If a dust bag tears or is fitted badly, grit must not reach the suction fan below it. Please design the last filter before the fan.

The bag lies in a chamber with a flat floor. In that floor, seven slots within a circle of 56 mm lead to the fan; they open about 14 cm². A low frame is moulded round them, square, 90.4 mm inside with corners of 6.2 mm radius, 3 mm high and centred on the slots. The bag's underside is 5.6 mm above the floor.

The fan runs for seconds at a time and draws the filter down onto the slots. Owners should be able to lift it out through the bag's hatch and clean it, without tools. We need 60,000 a year, plus spares.

This filter only catches what the bag lets through, so it can be coarse and must cost the fan little pressure. Open foam does that, washes clean and cuts from sheet with a steel-rule die. After a wash it must be dry right through before it goes back, or the fan draws the water into its 230 V motor; the owner's manual has to say so.

It is 90 mm square with 6 mm corners, 0.2 mm clear of the frame on each side. It drops in by hand, and leaves no gap worth the name for grit to go round. Nothing else holds it; suction presses it down in use.

The thickness is 5 mm. That leaves 0.6 mm under the bag, and lets the foam stand 2 mm above the frame, where fingers can grip it.

At 81 cm² it is nearly six times as large as the slots. Air can enter over a wide face and spread sideways through the foam, so a patch of dust doesn't choke it at once.

CAD program (build123d, mm):

```python
"""Motor filter."""

from build123d import *

DRAFT = 0.6


def rect(x0, x1, y0, y1, r=0):
    with BuildSketch() as sketch:
        with Locations(((x0 + x1) / 2, (y0 + y1) / 2)):
            Rectangle(abs(x1 - x0), abs(y1 - y0))
        if r:
            fillet(sketch.vertices(), r)
    return sketch.sketch


def oblong(w, h, at=(0, 0), r=0):
    return rect(at[0] - w / 2, at[0] + w / 2, at[1] - h / 2, at[1] + h / 2, r)


def prism(sketch, z0, z1, draft=DRAFT, on=Plane.XY):
    """The sketch, true to size at z0, extruded to z1 and narrowing that way by the draft."""
    start = on.offset(z0)
    way = start.z_dir * (1 if z1 > z0 else -1)
    with BuildPart() as part:
        for face in (start * sketch).faces():
            body = extrude(face, amount=abs(z1 - z0), dir=way, mode=Mode.PRIVATE).solid()
            sides = [f for f in body.faces() if abs(f.normal_at().dot(way)) < 0.5]
            add(body.draft(sides, Plane(start.origin, z_dir=way), draft) if draft else body)
    return part.part


def pad(*args, **kwargs):
    add(prism(*args, **kwargs))


with BuildPart() as part:
    pad(oblong(90, 90, r=6), 0, 5, 0)

result = part.part
```
